- Front bulkhead of a battery bay in a robot's welded aluminium hull. It stops the 8 kg pack, which slides in from behind, and carries its fixed plug.
- Datum: hull floor and bay centreline.
- Pack: 170 wide, 120 high, underside at 25 mm.
- It closes the end of a tray 173 wide with its top at 25 mm, and of a hoop 176.8 wide outside with its top at 148 mm.
- Plug: centre at 124 mm; nose 36 × 14, floating 2 mm each way; two M4 threads 25 mm to each side. The pack has a 4 mm deep recess, 64 × 22, round its outlet.
- Two lead clips with M5 bolts, 70 mm to each side at 160 mm.
- Shock: 5 g forward, about 390 N.
- Dry inside the hull; 40 a year.

This is a flat plate that is welded in, so I use 1.9 mm 5052, which welds well to the hull. It is 176.8 mm wide, to meet the hoop's outside, and stands from the floor to 168 mm, which leaves 8 mm above the clip holes' centres.

The plug's opening is 40 × 18 mm, so the nose keeps its 2 mm of float on every side. The plug's screws go in from the pack's side, and their 2.2 mm heads disappear in the pack's recess. The clips sit above the pack and hoop, where their nuts have room.

Below the plug a window of about 133 × 59 mm saves some 40 g. The pack still bears on a border at both sides, at the bottom and above. All openings are laser cut in one go, and the plate is powder coated with the hull.

The part in build123d (millimetres):

```python
"""Tray end."""

from collections import namedtuple
from functools import cache
from build123d import *

T2 = 1.9
T3 = 3.04
CLEARANCE = {3: 3.4, 4: 4.5, 5: 5.5, 6: 6.6, 8: 9}
SUNK_HEAD = 2.24  # ISO 10642 head over thread diameter
X, Y, Z = Vector(1, 0, 0), Vector(0, 1, 0), Vector(0, 0, 1)
RIGHT, LEFT = SIDES = (-1, 1)
Holes = namedtuple("Holes", "kind size spots way depth", defaults=((0, 0, -1), None))


def at_height(z, points):
    return [(x, y, z) for x, y in points]


HULL_Z = 95
HULL_SHEET = T3
FLOOR_Z = HULL_Z + HULL_SHEET
BATTERY = (250, 170, 120)
BATTERY_Z = 123
BATTERY_PLAY = 1.5
DOCK_Z = 222
DOCK_NOSE = (36, 14, 22)
DOCK_SCREWS = [(-25, 0), (25, 0)]
DOCK_CLIPS = [(side * 70, 258) for side in SIDES]
HATCH_OPENING = (BATTERY[1] / 2 + BATTERY_PLAY, BATTERY[2] / 2 + 1)


def spot(origin, z_dir=Z, x_dir=None):
    """The place at origin whose z points along z_dir."""
    z_dir = Vector(z_dir)
    return Location(Plane(Vector(origin), x_dir or (X if abs(z_dir.X) < 0.9 else Y), z_dir))


def drill(patterns):
    """Cuts hole patterns into the part being built. A blind hole ends flat."""
    for holes in patterns:
        size = CLEARANCE[holes.size] if holes.kind in ("clear", "sunk") else holes.size
        with Locations(*[spot(mouth, -Vector(holes.way)) for mouth in holes.spots]):
            if holes.kind == "sunk":
                CounterSinkHole(size / 2, SUNK_HEAD * holes.size / 2, holes.depth, 90)
            else:
                Hole(size / 2, holes.depth)


def outline(points, radius=0, plane=Plane.XY):
    """A sketch through the corner points, with rounded corners."""
    with BuildSketch(plane) as sketch:
        with BuildLine():
            Polyline(*points, close=True)
        make_face()
        if radius:
            fillet(sketch.vertices(), radius)
    return sketch.sketch


def plate(sketch, thickness, holes=()):
    with BuildPart() as part:
        extrude(sketch, thickness, dir=Z)
        drill(holes)
    return part.part


def panel(x0, x1, y0, y1, radius=2):
    return outline([(x0, y0), (x1, y0), (x1, y1), (x0, y1)], radius)


TRAY_HALF = HATCH_OPENING[0]


@cache
def make_tray_end():
    """The bulkhead that stops the battery, and carries its plug and the clips of both main leads.

    y points up, and the hull's floor lies at y = FLOOR_Z, 98.04 above the origin."""
    half = TRAY_HALF + T2
    with BuildSketch() as sketch:
        add(panel(-half, half, FLOOR_Z, DOCK_CLIPS[0][1] + 8))
        add(panel(22 - half, half - 22, BATTERY_Z + 14, DOCK_Z - 26, 10), mode=Mode.SUBTRACT)
        with Locations((0, DOCK_Z)):
            RectangleRounded(DOCK_NOSE[0] + 4, DOCK_NOSE[1] + 4, 3, mode=Mode.SUBTRACT)
    return plate(sketch.sketch, T2, [Holes("clear", 4, [(y, DOCK_Z, T2) for y, _ in DOCK_SCREWS]), Holes("clear", 5, at_height(T2, DOCK_CLIPS))])


result = make_tray_end()
```
